We need 300 a year of the stub that a two-wheel bogie rocks on, 10° each way, beside the hull of a tracked carrier. Distances run outward from the side wall's outer face. The wall is 2.66 mm thick with a 24.2 mm hole, and behind it is a 31.75 mm deep tube with 24 mm holes, and the open end of a cross tube is welded to its far side. The bogie turns on two flanged bronze bushes with a 20 mm bore; their outer faces lie 64.5 and 115.5 mm out, and an 8 mm gap between them, centred at 90 mm, holds grease. A stop plate is welded along the stub's top near the wall. The load reaches 1,600 N at 90 mm. Beyond the bushes, the wheels leave a 50 mm opening. Mud and water are constant, and greasing must be possible from outside.

At the wall the load bends the stub with 1,600 N × 90 mm = 144 N·m. The 23.8 mm spigot there sees 109 MPa, comfortable for S355, which also welds well. The spigot goes through the wall and both holes of the tube and stops 0.3 mm short of the tube's far face. A 34 mm collar seats on the wall and gives the stop plate a footing.

The journal is ground to 19.9 mm and is 51.4 mm long, 0.4 mm more than the bushes span, so a tightened nut can't pinch the bogie. The end has an M14 x 1.5 thread, whose nut and washer fit between the wheels.

Grease enters at an M6 nipple thread in the end, runs down a 5 mm bore and leaves by a 3 mm cross hole into the gap between the bushes. That bore leaves 86 mm² in the thread's 11.6 mm relief, where 50 N·m on the nut pulls with about 210 MPa.

CAD program (build123d, mm):

```python
"""Pivot axle. z = 0 is the track's middle, 90 mm out from the side wall's outer face, and +z points outward."""

from functools import cache
from build123d import *

ON_BASE = (Align.CENTER, Align.CENTER, Align.MIN)
HULL_W = 760
WALL_T = 2.66
BOTTOM_RAIL_W = 31.75
WALL_OUT = HULL_W / 2
WELD_SPIGOT = 23.8
COARSE = {3: 0.5, 4: 0.7, 5: 0.8, 6: 1, 8: 1.25, 10: 1.5, 12: 1.75, 16: 2}
TRACK_Y = 470
TRACK_OUT = TRACK_Y - WALL_OUT
AXLE_THREAD = 16
THREAD_L = 13
LAND = 1.2
RELIEF = 1.2
RELIEF_W = 2.5
BOSS_L = 48
BUSH = (20, 23, 21.5, 30, 1.5)
PIVOT_D, PIVOT_JOURNAL, PIVOT_THREAD, PIVOT_THREAD_L, END_PLAY = 34, 19.9, 14, 21, 0.2  # a fine thread round the grease bore; its nut is tightened to 50 N m
NIPPLE_THREAD, NIPPLE_DEPTH, GREASE_HOLE = 6, 8, 3  # grease goes down the axle into the room between the bushes
PIVOT_SEAT = BOSS_L / 2 + BUSH[4] + END_PLAY  # shoulder and washer, each side of the track's middle


def turned(*outline):
    """A half section of (radius, z) points, to revolve about Z."""
    with BuildSketch(Plane.XZ) as half:
        Polygon(*outline, align=None)
    return half.sketch


def threaded_end(shoulder, d=AXLE_THREAD, length=THREAD_L):
    """From a journal's end up to the axis: a land that centres the washer, the relief, the thread."""
    r, land, end = d / 2, shoulder + LAND, shoulder + length
    return [(r, shoulder), (r, land), (r - RELIEF, land), (r - RELIEF, land + RELIEF_W), (r, land + RELIEF_W), (r, end - RELIEF), (r - RELIEF, end), (0, end)]


def journal(d, start, end):
    return [(d / 2, start), (d / 2, end - 0.6), (d / 2 - 0.6, end)]


def stub_outline(root, spigot, d, shoulder, journal_d, end, *thread):
    """A stub axle with z = 0 in the track's middle: spigot, shoulder, journal, thread."""
    r = WELD_SPIGOT / 2
    return [(0, root - spigot), (r - 0.5, root - spigot), (r, root - spigot + 0.5), (r, root), (d / 2, root), (d / 2, shoulder), *journal(journal_d, shoulder, end), *threaded_end(end, *thread)]


PIVOT_AXLE = stub_outline(-TRACK_OUT, WALL_T + BOTTOM_RAIL_W - 0.3, PIVOT_D, -PIVOT_SEAT, PIVOT_JOURNAL, PIVOT_SEAT, PIVOT_THREAD, PIVOT_THREAD_L)
PIVOT_END = PIVOT_AXLE[-1][1]


@cache
def make_pivot_axle():
    with BuildPart() as p:
        revolve(turned(*PIVOT_AXLE), Axis.Z)
        with Locations((0, 0, PIVOT_END)):
            Hole(NIPPLE_THREAD / 2, NIPPLE_DEPTH)
            Hole((NIPPLE_THREAD - COARSE[NIPPLE_THREAD]) / 2, PIVOT_END + 2)
        with Locations(Rot(0, 90, 0)):
            Cylinder(GREASE_HOLE / 2, PIVOT_JOURNAL, align=ON_BASE, mode=Mode.SUBTRACT)
    return p.part


result = make_pivot_axle()
```
